Two skids carry a cargo drone on the ground. They are the first thing to be damaged, so the operator wants them cheap to replace.

Measured along the skid from its middle, in mm:
- Two leg shoes with 25.2 bores, 84 long, centred at 205 each way. M5 screws pass through shoe and skid, 33 to either side of each centre.
- Rubber feet with 25 bores fit over the ends. Their pads are centred near 485.
- The shoes' soles stand 3 above the floor. On flat ground they take the landing load once they touch.
- Wet grass, gravel and concrete.
- 200 a year.

The shoes and feet call for a 25 mm round, so the cheapest answer is stock tube, sawn to 1,016 and drilled. It needs no bends or welds, and a spare can be cut in any workshop.

In a level landing on flat ground the free end, 238 long from shoe to pad, bends by 3 mm at most before the shoe touches. That gives 3 x 71,700 x 12.5 x 3 / 238², about 140 MPa, at any landing load. 7075-T6 with a 2.5 wall takes this easily and leaves something for rough ground. At a tilt of 2° along the skid the shoe stands about 9 mm higher, so the end can bend by 12 mm before it touches: about 570 MPa, past the 500 or so at which the tube yields. A hard landing at such a tilt, or with a stone under one foot, can still bend it, and then the skid is replaced.

Four 5.5 mm holes go through both walls for the M5 screws. All of them lie inside the shoes. A jig sets their spacing. Anodising slows corrosion.

The part in CadQuery (millimetres):

```python
"""Skid."""

import cadquery as cq

SIDES = (-1, 1)
CLEAR = {3: 3.4, 4: 4.5, 5: 5.5, 6: 6.6, 8: 9}
GEAR_Y = 205
SKID_R = 12.5
SKID_Y = 508
SKID_WALL = 2.5
SKID_SCREW_Y = 33

SKID_HOLES = [(0, s * GEAR_Y + t * SKID_SCREW_Y) for s in SIDES for t in SIDES]

holes = (
    cq.Workplane("XZ")
    .pushPoints(SKID_HOLES)
    .circle(CLEAR[5] / 2)
    .extrude(SKID_R + 1, both=True)
)

skid = (
    cq.Workplane("XY", origin=(0, 0, -SKID_Y))
    .circle(SKID_R)
    .circle(SKID_R - SKID_WALL)
    .extrude(2 * SKID_Y)
    .cut(holes)
)

result = skid
```
